A brass clamp holds the copper neck of a welding torch, and operators can touch that clamp. The neck is live at welding voltage. We need the insulator that lets the clamp's front jaw grip the neck.

Lengths run from the neck's rear end. The neck is 16 mm thick and straight here. The clamp's bore is 24 mm before tightening. Its front jaw reaches from 26 to 38 mm and is closed by one M4 screw. Behind it, a separate insulating collet ends at 24 mm. In front, a soft insulating sleeve will be pushed up against your part.

The grip must hold when the torch is knocked, and must not slacken with heat from the neck. The part stays on the neck when the torch is changed. 3,000 a year.

The clamp squeezes this part for years on a warm neck. A thermoplastic would creep and the grip would fade, so I take phenolic laminate, which insulates, stands the heat and stays hard under pressure.

It is a plain ring turned from rod, with a 16.05 mm bore and 24 mm outside. The 0.05 mm of play is room for the adhesive that bonds it to the neck. It needs no slit: the jaw closes on it and the bond carries the grip to the copper. The wall is 4 mm.

It runs from 24.5 to 41 mm. That starts just clear of the collet, supports the whole jaw and stands 3 mm out in front, so there is no short path from the clamp's edge to bare copper. The end corners have small chamfers to help it into the clamp.

CAD program (OpenSCAD, mm):

```openscad
// Neck bush.

$fn = 96;

LEAD_IN = 0.5;
NECK_BUSH = [[8.025, 24.5], [12, 24.5], [12, 41], [8.025, 41]];

function unit(v) = v / norm(v);

// The profile of a turned piece with a chamfer on each corner.
function broken(profile) = [
    for (k = [0 : len(profile) - 1])
        let (
            here = profile[k],
            come = here - profile[(k + len(profile) - 1) % len(profile)],
            go = profile[(k + 1) % len(profile)] - here
        )
        each [here - unit(come) * LEAD_IN, here + unit(go) * LEAD_IN]
];

// A profile [radius, height] revolved about the z axis.
module spun(profile) {
    rotate_extrude()
        polygon(profile);
}

spun(broken(NECK_BUSH));
```
